A patient's shoe stands on the foot plate of a walking trainer, and this strap holds it down over the instep. The plate is 110 mm wide and 6 mm thick, with a 4 mm insole on top and a rubber sole glued underneath. The strap's middle lies 44 mm ahead of the ankle axis, and a second strap begins 52 mm further forward. When the leg swings, the strap lifts about 7 kg. Allow for shoes up to 80 mm high at the instep, and for a therapist closing it with one hand. Hook tape 1.5 mm thick will be sewn to one end, and edge tape along both sides. It gets wiped, and we use 200 a year.

The pull is small: 7 kg is 69 N, or about 35 N in each side of the loop. Comfort and quick closing therefore decide the shape. I take a 4 mm padded fabric faced with loop pile, so that the hook tape grips anywhere along the lap and different shoes need no buckle.

The strap runs under the plate, where the sole holds it, and up both sides. A 12 mm sole with a flat top would leave no room for the strap's 4 mm, so I ask the sole's designer for a groove across it, 4 mm deep and 46 mm wide, for the strap and 5 mm of edge tape on each side. That leaves 8 mm of rubber under the strap. The loop is 112 mm wide inside, 1 mm clear of the plate on each side. At the bottom corners, which bend to 4 mm inside, square lower edges on the plate would bite 1 mm into the fabric, so I ask the plate's designer to round them to 3 mm over the same 46 mm. The loop's crown is 94.5 mm above the plate's underside, which leaves 84.5 mm over the insole. Upper corners of 42.5 and 48 mm radius follow the shoe.

The ends overlap across the whole top, from 45° on one side to 45° on the other. A width of 36 mm spreads the pressure and stays clear of the next strap. It is die-cut flat and shaped over a form.

CAD program (CadQuery, mm):

```python
"""Instep strap. The origin is at the middle of its width, 44 ahead of the ankle axis, on the plate's underside; x runs along the foot and z up."""

from math import cos, radians, sin
import cadquery as cq

HOOK_T = 1.5
FOOT_W = 110
FOOT_STRAPS = {"instep": (-44, 36, 100), "toe": (-116, 30, 64)}  # place, width, height
FOOT_STRAP_T = 4
FOOT_STRAP_R = 48
FOOT_STRAP_LAP = 45


def polar(r, angle):
    return r * cos(radians(angle)), r * sin(radians(angle))


def walk(start, heading, moves, aside=0):
    """The straights (two points) and bends (three) of a strip. A move is a length, or (angle, radius) with left turns positive."""
    here, parts = cq.Vector(start), []
    for move in moves:
        right = cq.Vector(polar(1, heading - 90))
        if isinstance(move, tuple):
            angle, r = move[0], move[1] if move[0] > 0 else -move[1]
            centre = here - right * r
            parts.append([centre + cq.Vector(polar(r + aside, heading - 90 + angle * k / 2)) for k in range(3)])
            heading += angle
            here = centre + cq.Vector(polar(r, heading - 90))
        else:
            there = here + cq.Vector(polar(move, heading))
            parts.append([here + right * aside, there + right * aside])
            here = there
    return parts


def strip(plane, start, heading, moves, t):
    """The section of a folded or rolled strip; its thickness lies to the right of the path."""
    near, far = walk(start, heading, moves), walk(start, heading, moves, t)
    back = [points[::-1] for points in reversed(far)]
    section = cq.Workplane(plane).moveTo(near[0][0].x, near[0][0].y)
    for points in near + [[near[-1][-1], back[0][0]]] + back:
        if len(points) == 2:
            section = section.lineTo(points[1].x, points[1].y)
        else:
            section = section.threePointArc(points[1], points[2])
    return section.close()


def foot_strap_path(kind):
    """Over the shoe, down, between plate and sole, and up again; the second end laps over the first. Gives start, heading and moves."""
    t, r, height, half = FOOT_STRAP_T, FOOT_STRAP_R, FOOT_STRAPS[kind][2], FOOT_W / 2 + 1
    lap, side = t + HOOK_T, height - r - t
    crown = 2 * (half - r) + lap
    start = cq.Vector(half - r, height - r) + cq.Vector(polar(r - lap, 90 - FOOT_STRAP_LAP))
    return start, 180 - FOOT_STRAP_LAP, [(FOOT_STRAP_LAP, r - lap), crown, (90, r - lap), side, (90, t), 2 * (half - t), (90, t), side, (90, r), crown, (FOOT_STRAP_LAP, r)]


kind = "instep"
width = None

result = strip("YZ", *foot_strap_path(kind), FOOT_STRAP_T).extrude((width or FOOT_STRAPS[kind][1]) / 2, both=True)
```
